In a sailing drone's bow, the mast turns in an upright tube. Two identical pieces, one to port and one to starboard, must tie this tube to the hull in the athwartships plane.

Datum: mast axis, on the hull's inner floor; sizes are (outboard, up) in mm.

- Mast step: radius 36, up to 62.
- Tube: radius 31.5, from there to 197.
- Flange above the tube: radius 40, from 199 to 220; it lifts off with the deck.
- Deck doubler: underside at 222.
- Hull inside: flat to (39.8, 0), then a curve with its control point at (88.5, 0), to (106.3, 186.5).
- Deck inside: from (105, 192) to (72, 222).
- Hull and deck narrow toward the bow, by up to 20° on each side; their sizes here are those 3 mm forward of the mast's axis.
- Load: 5.2 kN sideways at the deck, shared by both pieces.
- Buoyancy foam is poured round them, and must join through them.
- Hull is ASA, tube PVC.
- 16 a year.

Sideways load has to pass from tube to hull as shear, so a flat web that fills the space between them is the direct answer. It is routed from 6 mm ASA sheet, which bonds to the hull and moves with it.

The inner edge follows step and tube with a 0.1 mm glue line, and slopes between the two radii. The outer edge follows the hull's curve at the web's forward face, with 0.3 mm of play. It is cut square while the hull widens aft, so the gap grows to as much as 2.5 mm at the aft face: this joint takes a gap-filling adhesive.

Just below the tube's top the web steps out to 42 mm, which clears the lift-off flange by 2 mm. It carries on to 0.5 mm under the doubler. The step's inner corner has a 4 mm radius, so that no crack starts there.

A 24 mm hole lets the foam join. Beside it 41 mm of web is left: 5,200 / (2 × 41 × 6) = 11 MPa in shear.

The part in FreeCAD (millimetres):

```python
"""Mast frame. One on each side, bonded between the mast's tube (the well) and the hull: they tie the mast's two bearings to the hull's section.
Each stands on beside the lift-off flange (the partner) to just under the doubler, so that the deck can't rack. The bow's foam runs through the hole.
The mast's axis is at x = y = 0, and y runs outboard. z runs up, but from 468.5 below the hull's inner floor, which lies at z = FLOOR."""

import math
import FreeCAD as App
import Part
from FreeCAD import Vector

HALF_BEAM = 260
QUARTER_X, QUARTER_R = 560, 1430  # the arc from the transom to the parallel body
SHOULDER_X, SHOULDER_R, ENTRY = 1220, 900, 20  # the arc from the parallel body to the straight bow lines, and their angle
FLANGE = 30
BOTTOM, SHEER = 465, 655
HULL_WALL = 3.5
FLOOR = BOTTOM + HULL_WALL
RUN_X, RUN_SLOPE, RUN_EASE = 260, 0.58, 40  # the bottom rises aft of RUN_X
BILGE_SHARE, FLAT_SHARE, LEAST_FLARE = 0.87, 0.45, 4  # the turn of the bilge
GASKET_T, SQUEEZE = 2, 0.8  # the gasket between flange and doubler, and the share of its thickness that is left
DECK_WALL = 3.5
LAND_T = 2.5
DECK_SEAT = SHEER + LAND_T
DECK_TOP = 714
DECK_UNDER = DECK_TOP - DECK_WALL
TOP_INSET = 85
CROWN_GAP = 0.5
WING_X = 1700
GLUE_LINE = 0.1
COLLAR_D = 80
MAST_DOUBLER_T = 20
MAST_FRAME_T, MAST_FRAME_R, MAST_FRAME_HOLE, MAST_FRAME_HOLE_AT = 6, 4, 24, (64, 580)
WELL_D = 63
WELL_END_GAP = 2
PARTNER_H = 21
MAST_DOUBLER_Z = DECK_UNDER - MAST_DOUBLER_T
PARTNER_TOP = MAST_DOUBLER_Z - GASKET_T * SQUEEZE
STEP_D = 72
STEP_SOCKET = 16
STEP_BASE = 6
STEP_CONE = (48, 6)
PAD_T = 6
HEEL_BUSH_L = 28
STEP_SEAT = STEP_BASE + PAD_T + HEEL_BUSH_L
STEP_H = STEP_SEAT + STEP_CONE[1] + STEP_SOCKET
WELL_FOOT = FLOOR + STEP_H - STEP_SOCKET
WELL_L = PARTNER_TOP - PARTNER_H - WELL_END_GAP - WELL_FOOT


def sind(angle):
    return math.sin(math.radians(angle))


def cosd(angle):
    return math.cos(math.radians(angle))


def tand(angle):
    return math.tan(math.radians(angle))


def half_breadth(x, inset=0):
    """Half the boat's width at x, on a line that runs inset inside the flange's edge."""
    if x < QUARTER_X:
        return HALF_BEAM - QUARTER_R + math.sqrt((QUARTER_R - inset) ** 2 - (QUARTER_X - x) ** 2)
    run, radius = max(x - SHOULDER_X, 0), SHOULDER_R - inset
    if run < radius * sind(ENTRY):
        return HALF_BEAM - SHOULDER_R + math.sqrt(radius ** 2 - run ** 2)
    return HALF_BEAM - SHOULDER_R + radius * cosd(ENTRY) - (run - radius * sind(ENTRY)) * tand(ENTRY)


def hull_frame(x):
    """(y, z) of the edge of the flat bottom, the corner that the bilge rounds, and the sheer, inside the hull."""
    sheer = half_breadth(x, FLANGE + HULL_WALL)
    low = FLOOR + RUN_SLOPE * (math.hypot(max(RUN_X - x, 0), RUN_EASE) - RUN_EASE)
    corner = BILGE_SHARE * sheer - LEAST_FLARE
    return (FLAT_SHARE * corner, low), (corner, low), (sheer, SHEER)


def frame_outline(x, crown):
    """The room inside the hull at x, from the centre line outboard; crown carries it on from the sheer toward the centre line."""
    flat, corner, sheer = [Vector(0, y - 0.3, z) for y, z in hull_frame(x)]
    bilge = Part.BezierCurve()
    bilge.setPoles([flat, corner, sheer])
    rest = Part.makePolygon([sheer, *[Vector(0, y, z) for y, z in crown], Vector(0, 0, crown[-1][1]), Vector(0, 0, FLOOR), flat])
    return Part.Face(Part.Wire([bilge.toShape(), *rest.Edges]))


def under_deck(x):
    return [(half_breadth(x, FLANGE + HULL_WALL) - 0.3, DECK_SEAT), (half_breadth(x, TOP_INSET + 4), DECK_UNDER - CROWN_GAP)]


step, well, partner = STEP_D / 2 + GLUE_LINE, WELL_D / 2 + GLUE_LINE, COLLAR_D / 2 + WELL_END_GAP
knee, ledge, top = FLOOR + STEP_H + 1, WELL_FOOT + WELL_L - WELL_END_GAP, MAST_DOUBLER_Z - CROWN_GAP
narrow = WING_X + MAST_FRAME_T / 2

points = [(HALF_BEAM, BOTTOM), (HALF_BEAM, top), (partner, top), (partner, ledge), (well, ledge), (well, knee + 2 * (step - well)), (step, knee), (step, BOTTOM)]
outline = Part.Face(Part.makePolygon([Vector(0, y, z) for y, z in points + points[:1]]))
outline = outline.common(frame_outline(narrow, under_deck(narrow))).Faces[0]

half = outline.extrude(Vector(MAST_FRAME_T / 2, 0, 0))
frame = half.fuse(half.translated(Vector(-MAST_FRAME_T / 2, 0, 0))).removeSplitter()

inner_corner = [e for e in frame.Edges if math.hypot(e.CenterOfMass.y - partner, e.CenterOfMass.z - ledge) < 0.01]
frame = frame.makeFillet(MAST_FRAME_R, inner_corner)

hole = Part.makeCylinder(MAST_FRAME_HOLE / 2, MAST_FRAME_T + 2, Vector(-MAST_FRAME_T / 2 - 1, *MAST_FRAME_HOLE_AT), Vector(1, 0, 0))
result = frame.cut(hole)
Part.show(result)
```
